Panel on top of a robot's forearm, where air and signals come out for its grippers. 400 a year.
- Datum: the rear right M3 thread; x forward, y left. The other threads: (42, 0), (0, 47), (42, 47).
- Flat seat from x −5 to 48 and y −7 to 67.5, with a window from x 4 to 38 and y −1 to 46.
- Through the window pass four air fittings and one signal socket, each with an M8 thread 9 mm long and a 10 mm hexagon.
- Left of the window, a clip for the outgoing leads is held by an M4 × 6 screw through its 1.5 mm tab. Solid metal lies under the seat there.
- Motor plugs lie under the window. To reach them, the panel comes off with its fittings and leads still attached.
- Splashed with drinks.

The panel must lift off complete, and nobody can hold nuts inside the window. So the fittings screw into the plate itself. That decides the thickness: 4.76 mm of 6061 gives an M8 nearly four threads. It is laser cut, drilled and tapped in a jig, and anodised black against juice.

It measures 50 × 72.5 mm with 6 mm corners and stays at least 1 mm inside the seat's edges. Four 3.4 mm holes match the threads.

The five M8 threads sit at (11, 40), (26, 40), (18.5, 24), (10, 6) and (30, 6). The closest pair is 15 mm apart, so the 10 mm hexagons stay at least 3 mm clear of each other.

The clip's M4 thread lies at (8, 61), beyond the window. Its screw enters by 4.5 mm and so ends inside the plate, without lifting it off the seat.

Fitted dry, the panel would let juice through to the motor plugs: it can creep between plate and seat, and along the M3 and M8 threads, and anodising seals neither. So a 1 mm bead of non-setting sealant is laid on the seat, between the window and the M3 threads, where the 3.4 mm holes leave it at least 2.3 mm. The same sealant goes on the threads of the four screws and five fittings. The panel still lifts off; the sealant on seat and screws is then wiped away and renewed.

CAD program (FreeCAD, mm):

```python
"""Outlet plate. Its underside is at z = 0; the datum, the rear right M3 hole, lies at (-122, -23)."""

import FreeCAD as App
import Part
from FreeCAD import Vector

CLEARANCE = {3: 3.4, 4: 4.5, 5: 5.5, 6: 6.6, 10: 11}
OUTLET_PLATE_SIZE = (-126, -76, -29, 43.5)
AIR_OUTLETS = [(-111, 17), (-96, 17), (-103.5, 1), (-112, -17)]
USER_OUTLET = (-92, -17)
OUTLET_SCREWS = [(x, y) for x in (-122, -80) for y in (-23, 24)]
PLATE = 4.76
CLIP_SCREW = 13
FORE_CLIP = (-101, 38)


def rounded_box(x0, x1, y0, y1, r):
    box = Part.makeBox(x1 - x0, y1 - y0, PLATE, Vector(x0, y0, 0))
    upright = [e for e in box.Edges if e.BoundBox.ZLength > PLATE / 2]
    return box.makeFillet(r, upright)


def holes_through(spots, d):
    return [Part.makeCylinder(d / 2, PLATE + 2, Vector(x, y, -1)) for x, y in spots]


CLIP_SCREW_AT = (FORE_CLIP[0] - CLIP_SCREW, FORE_CLIP[1])
# Fitted with non-setting sealant: a 1 mm bead on the seat, between the window and the M3 screws, and on the threads of the M3 screws and M8 fittings
plate = rounded_box(*OUTLET_PLATE_SIZE, 6)
holes = [
    *holes_through([*AIR_OUTLETS, USER_OUTLET], 8),  # M8 threads
    *holes_through([CLIP_SCREW_AT], 4),  # M4 threads
    *holes_through(OUTLET_SCREWS, CLEARANCE[3]),  # Screws
]

result = plate.cut(holes)
Part.show(result)
```
